- This is a lengthwise member in the welded frame of a kiosk's rear cabinet. Four lie along the floor and roof edges, and three lie under a shelf.
- Each fits between two upright steel faces 890 mm apart and is joined to both.
- At the cabinet's edges one end meets a post 30 mm deep with 5 mm corners, and the rail may not stand out from either face of it. The other end meets a post 80 mm square with 8 mm corners, and lies flush with its outer face.
- The shelf is a flat steel sheet that lies on top of the rail and is joined to it.
- The worst-placed rail carries its share of printer, extractor and shelf. Take 500 N at mid-span, with less than 1 mm of sag.
- It stands indoors and is coated together with the frame.
- 84 are needed a year.

The sag limit sets the section. I take rectangular steel tube, 30 mm wide to match the shallower post, 50 mm high and 2 mm thick. Its second moment of area, less the rounded corners, is about 97,500 mm⁴. With 500 N in the middle of 890 mm it sags 0.36 mm, even with free ends, and sees 29 MPa. A 30 × 30 × 2 mm tube would sag 1.25 mm and fail the limit.

S235 welds readily to the posts and to the shelf sheet. The tube is sawn square to 890 mm, so it fills the gap and can be welded all round at both ends, but for the rails at the cabinet's edges. Where one of these meets the 80 mm post, its outer wall ends over the post's rounded corner, at least 2.7 mm clear of the steel. That wall stays unwelded; the other three give some 80 mm of weld, ample for half of the 500 N. At the 30 mm post both side walls end over rounded corners, at least 1 mm clear, and stay unwelded too. Top and bottom give 20 mm of weld each, which half of the 500 N would load with only some 6 N per mm. It has no holes or notches, so one saw setting makes all seven for a frame. The corners keep the tube's own 3 mm rounding.

The model, in CadQuery:

```python
"""Rear rail."""

import cadquery as cq

LENGTH = 2200
WIDTH = 1240
POST = 80
RAIL, RAIL_WALL, RAIL_ROUND = (30, 50), 2, 3
BAY = WIDTH - 2 * POST
MID_X = (POST + BAY, POST + BAY + 70)
SERVICE_BAY = LENGTH - POST - MID_X[1]


def rail(length):
    bore = (
        cq.Workplane("XY")
        .box(length, RAIL[0] - 2 * RAIL_WALL, RAIL[1] - 2 * RAIL_WALL, centered=False)
        .edges("|X")
        .fillet(RAIL_ROUND - RAIL_WALL)
        .translate((0, RAIL_WALL, RAIL_WALL))
    )
    return (
        cq.Workplane("XY")
        .box(length, RAIL[0], RAIL[1], centered=False)
        .edges("|X")
        .fillet(RAIL_ROUND)
        .cut(bore)
    )


result = rail(SERVICE_BAY)
```
